Please design the fitting that carries coolant through the top of a recirculating chiller. Each machine has two, so we need 3,000 a year.

The datum is the upper face of a sealing washer, 31 mm outside and 16 mm inside. From there down to the underside of the top is 5.7 mm, through holes of 16.5 mm. An M16 × 1.5 nut, 8 mm thick, clamps the stack from below. Under it a hose of 10 mm bore is pushed on, overlaps by 16 mm and is held by a clip.

Above the washer, a swivelling elbow with a G1/2 internal thread, 8.5 mm deep, is screwed on with sealing tape. The fitting must be held by a spanner while elbow and nut are tightened.

It carries water or water-glycol at −20 to 20 °C, 6 L/min and at most 0.9 bar. The bore may not be under 7 mm anywhere.

Everything here is round and on one axis: a thread for the elbow, a flange, a thread for the nut and a hose tail. The stub is therefore turned from bar at both ends, and only two flats are milled. Stainless steel 304, passivated, stands wet glycol and dew without plating.

- The flange is 32 mm across and squeezes the 31 mm washer. Its flats, 30 mm apart, take the spanner.
- The G1/2 thread is 10.5 mm long, for 8.5 mm in the elbow.
- The M16 thread starts 3 mm under the flange and ends at 17 mm. The nut sits between 5.7 and 13.7 mm, wholly on thread.
- Both threads start at a relief groove, where the threading tool runs out.
- The tail is 18 mm long, with a ridge of 11 mm that holds the 10 mm hose.

The bore is 7.5 mm throughout. At 6 L/min the liquid moves at 100 cm³/s / 0.442 cm² = 2.3 m/s.

The part in CadQuery (millimetres):

```python
"""Port stub."""

import cadquery as cq

G12 = 20.96
G12_RELIEF_D, G12_RELIEF_W = 18.3, 4
STUB_THREAD = 16
RELIEF_W = 3
RELIEF_DEPTH = 1.15
STUB_FLANGE_D = 32
STUB_FLATS = 30
STUB_FLANGE_H = 3.5
STUB_UP = 18
STUB_DOWN = 17
HOSE_BORE = 10
BARB_L = 18
BARB_BORE = 7.5


def turned(profile):
    """Revolves (radius, z) points about the z axis."""
    return cq.Workplane("XZ").polyline(profile).close().revolve(360, (0, 0, 0), (0, 1, 0))


def barb(root, way):
    """The profile of a tail for a hose of 10 bore, from its root to its tip."""
    r, tip = HOSE_BORE / 2, root + way * BARB_L
    return [(r, root), (r, tip - way * 6), (r + 0.5, tip - way * 5), (r + 0.5, tip - way * 4), (r - 0.3, tip), (BARB_BORE / 2, tip)]


def bulkhead(d, length):
    """The profile of a fine thread that hangs under a flange, with its relief, and the hose tail below it."""
    r = d / 2
    return [(r - RELIEF_DEPTH, 0), (r - RELIEF_DEPTH, -RELIEF_W), (r, -RELIEF_W), (r, 1 - length), (r - 1, -length), *barb(-length, -1)]


def spanner_flats(d, across, height):
    x = (across + d) / 2
    return cq.Workplane("XY").pushPoints([(-x, 0), (x, 0)]).rect(d, d).extrude(height)


r, neck = STUB_FLANGE_D / 2, STUB_FLANGE_H + G12_RELIEF_W
# G1/2 above the flange
stub = turned([(BARB_BORE / 2, STUB_UP), (G12 / 2 - 1.2, STUB_UP), (G12 / 2, STUB_UP - 1.2), (G12 / 2, neck), (G12_RELIEF_D / 2, neck), (G12_RELIEF_D / 2, STUB_FLANGE_H),
               (r - 0.4, STUB_FLANGE_H), (r, STUB_FLANGE_H - 0.4), (r, 0), *bulkhead(STUB_THREAD, STUB_DOWN)])
stub = stub.cut(spanner_flats(STUB_FLANGE_D, STUB_FLATS, STUB_FLANGE_H))

result = stub
```
